This is the left side wall of a pool robot's flooded hull, a slot outline of 80 mm radius about two axle lines 310 mm apart. Measured in mm forward and up from their midpoint, and outward from the wall's outer face, it holds 12.25 mm knurled wheel pins at (±155, 0) with hubs from 12 out, an 18 mm brush bush at (202, −38), and passes a 22 mm seal nose at (−102, −17) whose fixed conical shoulder lies 12 to 15 inside; hull lugs lie at (100, 66), (−40, 66), (−178, 62), (−215, −28), (175, 63), (213, 31), (−165, −63.5), (−40, −63.5), (95, −63.5) and (188, 22.5), track teeth run 75.5 above and below, a side panel's clips hook at (±82, ±72), 13 out, a 140 × 90 × 32 float sits at (0, 13), and two 10 mm connectors lie 21 inside at (30, 26) and (30, −15). The front fascia ends 3.5 above the axles; below it the wall carries its own cheek beside the brush, whose end lies 20 inside. The shell's edge has a 10 mm wide gate stub at (−10, 78), and a second float, 100 × 30 × 48, is glued to the inside at (−110, 55). Suction is 8 kPa, track pull up to 150 N per pin, 20 out; 20,000 a year.

The wall has to stay flat under suction while carrying two loaded pins. 8 kPa on about 69,700 mm² is 560 N inward, so the 3 mm ABS wall gets three ribs, 9 mm high, on its inside. Injection moulding forms these and all the seats in one piece.

Each pin sits in a 19 mm boss that rises 11.8 mm, just short of the hub. The track's pull makes 3 N·m at the wall (150 N × 20 mm), which six ribs spread out to 32 mm radius. The bores are 0.08 mm under the knurl for a press fit.

A collar reaches inward round the seal nose and stops 0.1 mm from its shoulder. Suction can then hardly draw the wall, and the wheel with it, toward the motor.

Two rails, 31 mm high, run 1.2 mm or more inside the track's teeth and catch a sagging run. Their windows also take the panel's clips. A low rim holds the float, and forks inside grip the connectors.

The model, in CadQuery:

```python
"""Left frame. It is drawn as the right one, with x forward, y up from the axles and z outward from the wall's outer face, and mirrored at the end, so that x points backward in the result.
Lugs and forks are given by their height above the floor, which lies 87 below the axles; HULL_Y, FORK_Y and DRIVE_Y count from the robot's middle."""

import math
import cadquery as cq

AXLE_X, AXLE_Z = 155, 87
MODULE = 1.5
RING_TEETH = 98
PINION_TEETH = 24
BRUSH_TEETH = 17
PINION_ANGLE, BRUSH_ANGLE = -18, -39  # where the motor's pinion and the brush lie, seen from their wheels' axles


def polar(r, angle, centre=(0, 0)):
    return centre[0] + r * math.cos(math.radians(angle)), centre[1] + r * math.sin(math.radians(angle))


FRONT, REAR = (AXLE_X, AXLE_Z), (-AXLE_X, AXLE_Z)
DRIVE_X, DRIVE_Z = polar(MODULE * (RING_TEETH - PINION_TEETH) / 2, PINION_ANGLE, REAR)
BRUSH_X, BRUSH_Z = polar(MODULE * (RING_TEETH - BRUSH_TEETH) / 2, BRUSH_ANGLE, FRONT)
WALL, THIN, DRAFT, GAP = 3, 2.5, 0.6, 0.3
SLOPE = math.tan(math.radians(DRAFT))
BIG_CLEAR = 4.8
HULL_Y = 151
RAIL_R = 80
FRAME_Y = HULL_Y - WALL
FASCIA_Z = 90.5
SHELL_GATE = (-10, 10, 2.2)  # x, width and depth of the gate in the shell's edge
AXLE_KNURL = 12.25
AXLE_SEAT = 11.8
BRUSH_BUSH = (16, 18, 12, 24)
BUSH_GRIP = 0.08
LUG_R = 66
CHEEK_W, CHEEK_END, CHEEK_CORNER = 18, -60, 9
PANEL_END = 112
GUIDE_Y, GUIDE_T, GUIDE_TO = 71.8, 2.8, 31  # the inner faces of the two guides under the track's runs
CLIP_X = 82
CLIP_W = 14
CLIP_CATCH = 13
CLIP_NOSE = 4
FRAME_RIBS, FRAME_RIB_H = ((-82, -36), (-82, 6), (-56, 46)), 9  # rear end and height
STAY_D, STAY_H, STAY_TAPER, STAY_PLAY = 28, 11, 3, 0.1  # the collar round the seal housing's nose
FLOAT, FLOAT_RISE = (140, 90, 32), 13  # its pocket stays under the shell's screws
SHELL_LUGS = [(100, 153), (-40, 153), polar(LUG_R, 110, REAR), polar(LUG_R, 205, REAR)]
FASCIA_LUGS = [polar(LUG_R, 72, FRONT), polar(LUG_R, 28, FRONT)]
CHASSIS_LUGS = [(-165, 23.5), (-40, 23.5), (95, 23.5), (188, 109.5)]
CONNECTOR, CONNECTOR_GRIP = (10, 62), 0.4  # a mated pair of M8 cable plugs
FORK_X, FORK_Y, FORK_LEVELS = 30, 130, (113, 72)  # the connectors lie on the frames, beside the basket's bay: above for charging socket and panel, below for the sensors
DRIVE_Y = 104
BEARING, BEARING_AT, SEAL_AT, NOSE_D, NOSE_TO = (8, 22, 7), 23.5, (32.3, 38.8), 22, 47
BEARING_SEAT = 22.01
END_FLOAT = 0.8
SIDES = (1, -1)  # left, right


def plinth(length, high, corner, height, taper=DRAFT):
    """A rounded oblong of the given size at z = 0 that narrows toward its top (or widens, with a negative taper)."""
    less = height * math.tan(math.radians(taper))
    ends = [
        cq.Sketch().rect(length - 2 * d, high - 2 * d).vertices().fillet(corner - d).moved(cq.Location((0, 0, z)))
        for z, d in ((0, 0), (height, less))
    ]
    return cq.Workplane("XY").placeSketch(*ends).loft(ruled=True)


def turned(outline, angle=360):
    """An outline (radius, height) turned about z."""
    return cq.Workplane("XZ").polyline(outline).close().revolve(angle, (0, 0, 0), (0, 1, 0))


def post(d, z0, z1, taper=DRAFT):
    """A round post or hole of diameter d at z0 that narrows toward z1."""
    r = d / 2 - abs(z1 - z0) * math.tan(math.radians(taper))
    return turned([(0, z0), (d / 2, z0), (r, z1), (0, z1)])


def rib(outline, root):
    """A rib in the xz plane through the outline (x, z), which thins away from the height of its first point."""
    faces = [
        cq.Wire.makePolygon(
            [cq.Vector(x, s * (root / 2 - abs(z - outline[0][1]) * SLOPE), z) for x, z in outline], close=True
        )
        for s in SIDES
    ]
    return cq.Workplane(obj=cq.Solid.makeLoft(faces, True))


def fork(d, root):
    """A blade across x that rises from z = root and holds a round of diameter d on the x axis."""
    r = d / 2
    mouth = [(-r, 0), (r, 0), (r + 0.1, r - 1), (r + 0.8, r), (-r - 0.8, r), (-r - 0.1, r - 1)]
    return (
        rib([(-r - 3.4, root), (r + 3.4, root), (r + 2.4, r), (-r - 2.4, r)], 2.4)
        .cut(cq.Workplane("XZ").circle(r).extrude(1.5, both=True))
        .cut(cq.Workplane("XZ").polyline(mouth).close().extrude(1.5, both=True))
        .rotate((0, 0, 0), (0, 0, 1), 90)
    )


def plug_forks(root):
    """Two forks that rise from z = root and grip a connector on the x axis, and a web between them."""
    at, top = 14, -CONNECTOR[0] / 2 - 2
    forks = rib([(-at, root), (at, root), (at, top), (-at, top)], 2.2)
    for s in SIDES:
        forks = forks.union(fork(CONNECTOR[0] - CONNECTOR_GRIP, root).translate((s * at, 0, 0)))
    return forks


def cheek_section(z0, z1):
    return [
        (r - s * (z + WALL) * SLOPE, z)
        for r, s, z in ((RAIL_R - THIN, 1, z0), (RAIL_R - THIN, 1, z1), (RAIL_R, -1, z1), (RAIL_R, -1, z0))
    ]


def make_right_frame():
    length, high, _ = FLOAT
    opening = FASCIA_Z - GAP - AXLE_Z
    top, seat = math.degrees(math.asin(opening / RAIL_R)), (BRUSH_BUSH[1] - BUSH_GRIP) / 2

    frame = cq.Workplane("XY").slot2D(2 * AXLE_X + 2 * RAIL_R, 2 * RAIL_R).extrude(-WALL)

    # the cheek beside the brush
    cheek = turned(cheek_section(-WALL, -CHEEK_W), top - CHEEK_END)
    frame = frame.union(cheek.rotate((0, 0, 0), (0, 0, 1), CHEEK_END).translate((AXLE_X, 0, 0)))

    # and the corner of the opening
    bevel = turned(cheek_section(-CHEEK_W, -CHEEK_W - CHEEK_CORNER)).translate((AXLE_X, 0, 0))
    corner = (
        cq.Workplane("YZ", origin=(AXLE_X, 0, 0))
        .polyline([(opening, -CHEEK_W), (opening - CHEEK_CORNER, -CHEEK_W), (opening, -CHEEK_W - CHEEK_CORNER)])
        .close()
        .extrude(RAIL_R)
    )
    frame = frame.union(corner.intersect(bevel))

    # guides under the track's runs
    guide = rib([(-PANEL_END + 1, 0), (PANEL_END - 1, 0), (PANEL_END - 2, GUIDE_TO), (-PANEL_END + 2, GUIDE_TO)], GUIDE_T)
    for s in SIDES:
        frame = frame.union(guide.translate((0, s * (GUIDE_Y + GUIDE_T / 2 - GUIDE_TO * SLOPE), 0)))

    # windows for the clips
    reach = GUIDE_T + 1
    frame = frame.cut(
        cq.Workplane("XY", origin=(0, 0, CLIP_CATCH - CLIP_NOSE - 1))
        .rarray(2 * CLIP_X, 2 * GUIDE_Y + reach - 0.6, 2, 2)
        .rect(CLIP_W, reach + 0.6)
        .extrude(CLIP_NOSE + 1.1)
    )

    # room for the stub of the shell's gate
    frame = frame.cut(
        cq.Workplane("XY", origin=(SHELL_GATE[0], RAIL_R - 0.5 - WALL / 2, -WALL))
        .box(SHELL_GATE[1] + 2, WALL, 0.6, centered=(True, True, False))
    )

    # the float's pocket
    pocket = plinth(length + 4.6, high + 4.6, 12.3, 12).cut(
        plinth(length + 2 * GAP, high + 2 * GAP, 10.3, 12, -DRAFT)
    )
    frame = frame.union(pocket.translate((0, FLOAT_RISE, 0)))

    forks = plug_forks(FORK_Y - FRAME_Y - 1).rotate((0, 0, 0), (1, 0, 0), 180)
    for z in FORK_LEVELS:
        frame = frame.union(forks.translate((FORK_X, z - AXLE_Z, FORK_Y - HULL_Y)))

    for x, y in FRAME_RIBS:
        outline = [(x, -WALL), (128, -WALL), (118, -WALL - FRAME_RIB_H), (x + 10, -WALL - FRAME_RIB_H)]
        frame = frame.union(rib(outline, 2.2).translate((0, y, 0)))

    # the axles' hubs
    hub = post(19, 0, AXLE_SEAT)
    spoke = rib([(8, 0), (32, 0), (32, 0.8), (11, AXLE_SEAT - 1), (8, AXLE_SEAT - 1)], 2.2)
    for i in range(6):
        hub = hub.union(spoke.rotate((0, 0, 0), (0, 0, 1), i * 60))
    bore = turned([
        (0, -WALL), (AXLE_KNURL / 2 + 0.4, -WALL), (AXLE_KNURL / 2 - 0.04, 0.5 - WALL),
        (AXLE_KNURL / 2 - 0.04, AXLE_SEAT), (0, AXLE_SEAT),
    ])
    for s in SIDES:
        frame = frame.union(hub.translate((s * AXLE_X, 0, 0))).cut(bore.translate((s * AXLE_X, 0, 0)))

    # the brush's bush
    at = (BRUSH_X, BRUSH_Z - AXLE_Z, 0)
    frame = frame.union(post(BRUSH_BUSH[1] + 5.5, -WALL, 1 - BRUSH_BUSH[2]).translate(at))
    frame = frame.cut(turned([(0, 0), (seat + 0.4, 0), (seat, -0.4), (seat, -20), (0, -20)]).translate(at))

    # a collar bears on the seal housing's shoulder, so that suction and track can't draw the wheel onto its pinion
    at = (DRIVE_X, DRIVE_Z - AXLE_Z, 0)
    frame = frame.union(post(STAY_D, -WALL, -WALL - STAY_H).translate(at))
    for end, taper in ((0, 0), (-WALL - STAY_H, -STAY_TAPER)):
        frame = frame.cut(post(NOSE_D + 0.2, -WALL, end, taper).translate(at))
    frame = frame.cut(make_housing_nose().translate((at[0], at[1], DRIVE_Y - HULL_Y + STAY_PLAY)))

    lugs = [(x, z - AXLE_Z) for x, z in SHELL_LUGS + FASCIA_LUGS + CHASSIS_LUGS]
    return frame.cut(cq.Workplane("XY").pushPoints(lugs).circle(BIG_CLEAR / 2).extrude(-WALL))


def make_housing_nose():
    """The seal housing's outside from its shoulder to the end of its nose."""
    shoulder = BEARING_AT + BEARING[2] + END_FLOAT
    return turned([
        (0, shoulder + 1), (BEARING_SEAT / 2 + 3, shoulder + 1), (NOSE_D / 2 + 0.3, SEAL_AT[0] + 2.5),
        (NOSE_D / 2, NOSE_TO - 0.6), (NOSE_D / 2 - 0.6, NOSE_TO), (0, NOSE_TO),
    ])


result = make_right_frame().mirror("YZ")
```
